A tube rack rides on two upright 12 mm rods, 72 mm apart, and this block is the upper of its two runners. It takes a dry bush on each rod, 14 mm outside and 15 long. From below, a spring of 24 mm diameter on each rod pushes it up with as much as 116 N. The rack's hanger is a flat plate whose rear face lies 19 mm in front of the rods' plane; M5 screws come through it 47 mm to each side of the middle, and should be level with the bushes. Rack and tubes weigh 80 N, 165 mm in front of the rods, and the lower runner is 123 mm below. Side walls stand 58.5 mm from the middle; level with the block and in line with the rods, the tip of an M4 screw comes through each, to 54 mm from the middle on the right and 54.8 on the left. The yearly need is 500.

The overhang is 80 x 0.165 = 13 N m. Over 123 mm it gives 107 N, or 54 N on each bush, so the load is small and alignment decides. I mill the block from 6061 and ream both 14 mm seats in one set-up.

It is 15 mm high, exactly one bush, so no height is wasted. The front face lies 19 mm ahead of the rods, flat against the hanger. Two M5 threads, 10 mm deep, enter there at mid-height, so the pull passes straight from plate to bushes without twisting the block.

At 106 mm wide it keeps 5.5 from each wall, and 1 from the nearer screw tip; the bushes allow it far less side play than that, but it must not grow wider. The rear face is 13 mm behind the rods, and the rear corners are cut off at a slant that passes 14 mm from the rods' axes. Both leave the 24 mm springs fully covered. The seats have a lead-in for pressing.

The part in build123d (millimetres):

```python
"""Upper slide block."""

from build123d import *

PITCH_OF = {3: 0.5, 4: 0.7, 5: 0.8, 6: 1}
LEAD_IN = 0.5  # chamfer at the seats' mouths
SIDES = (-1, 1)
BASE_TOP = 128
RACK_STROKE = 150
CAP_GAP = 33
STROKE = RACK_STROKE + CAP_GAP
FINGER_ROOM = 25  # IEC 61010-1: a gap that does not trap a finger
BUSH_D = 14
BUSH_L = 15
RIDER_Z = (BASE_TOP + STROKE + FINGER_ROOM, 409)
SHELL_LOW = RIDER_Z[0]
SLIDE_Y, SLIDE_X, SLIDE_ROD_Z = 165, 36, SHELL_LOW
SLIDE_BLOCK_X, SLIDE_BACK, SLIDE_BLOCK_H, SLIDE_Z, SLIDE_SCREW_X = 53, 13, BUSH_L, (316, 459), 47
LOWER_BLOCK_H = SLIDE_ROD_Z + BUSH_L - SLIDE_Z[0]
RACK_Y = 143
RACK_HANGER_T = 3


def outline(corners):
    """A face through corners (x, y) or (x, y, radius)."""
    face = Face(Wire.make_polygon([c[:2] for c in corners]))
    for x, y, radius in (c for c in corners if len(c) == 3):
        face = face.fillet_2d(radius, [face.vertices().sort_by_distance((x, y, 0))[0]])
    return face


def mirrored(half):
    """The corners of a right half, followed by those of the left."""
    return half + [(-c[0], *c[1:]) for c in reversed(half)]


def facing(points, way):
    """Places whose z axis points that way."""
    return [Location(Plane(origin=p, z_dir=way)) for p in points]


def tapped(at, way, d, length):
    """A tapped hole that starts at a face and runs that way."""
    return {"male": False, "d": d, "pitch": PITCH_OF[d], "from": list(at), "to": list(Vector(at) + Vector(way) * length)}


def drill_depth(thread):
    return (Vector(thread["to"]) - Vector(thread["from"])).length + 4 * thread["pitch"]


def tap(threads):
    """Cuts tapped holes, each with its tap drill's run-on and point, from the current part."""
    for t in threads:
        start, core = Vector(t["from"]), (t["d"] - t["pitch"]) / 2
        length, depth = (Vector(t["to"]) - start).length, drill_depth(t)
        plane = Plane(origin=start, z_dir=Vector(t["to"]) - start)
        section = outline([(0, 0), (t["d"] / 2, 0), (t["d"] / 2, length), (core, length), (core, depth), (0, depth + core * 0.6)])
        add(Solid.revolve(Plane.XZ * section, 360, Axis.Z).moved(Location(plane)), mode=Mode.SUBTRACT)


def seats(places, d, depth, way=(0, 0, 1)):
    """Cuts flat-bottomed seats with a lead-in from the current part; way points out of the mouth."""
    section = outline([(0, 0), (d / 2 + LEAD_IN, 0), (d / 2, -LEAD_IN), (d / 2, -depth), (0, -depth)])
    for place in facing(places, way):
        add(Solid.revolve(Plane.XZ * section, 360, Axis.Z).moved(place), mode=Mode.SUBTRACT)


BACK = (0, 1, 0)
SLIDE_RODS = [(s * SLIDE_X, 0) for s in SIDES]
SLIDE_FRONT = RACK_Y + RACK_HANGER_T - SLIDE_Y
SLIDE_OUTLINE = mirrored([(SLIDE_BLOCK_X, SLIDE_FRONT), (SLIDE_BLOCK_X, 0), (SLIDE_X + 8, SLIDE_BACK)])
LOWER_THREADS, UPPER_THREADS = ([tapped((s * SLIDE_SCREW_X, SLIDE_FRONT, height - BUSH_L / 2), BACK, 5, 10) for s in SIDES] for height in (LOWER_BLOCK_H, SLIDE_BLOCK_H))

with BuildPart() as block:
    with BuildSketch():
        add(outline(SLIDE_OUTLINE))
    extrude(amount=SLIDE_BLOCK_H)
    seats([(x, y, SLIDE_BLOCK_H) for x, y in SLIDE_RODS], BUSH_D, SLIDE_BLOCK_H)
    tap(UPPER_THREADS)

result = block.part
```
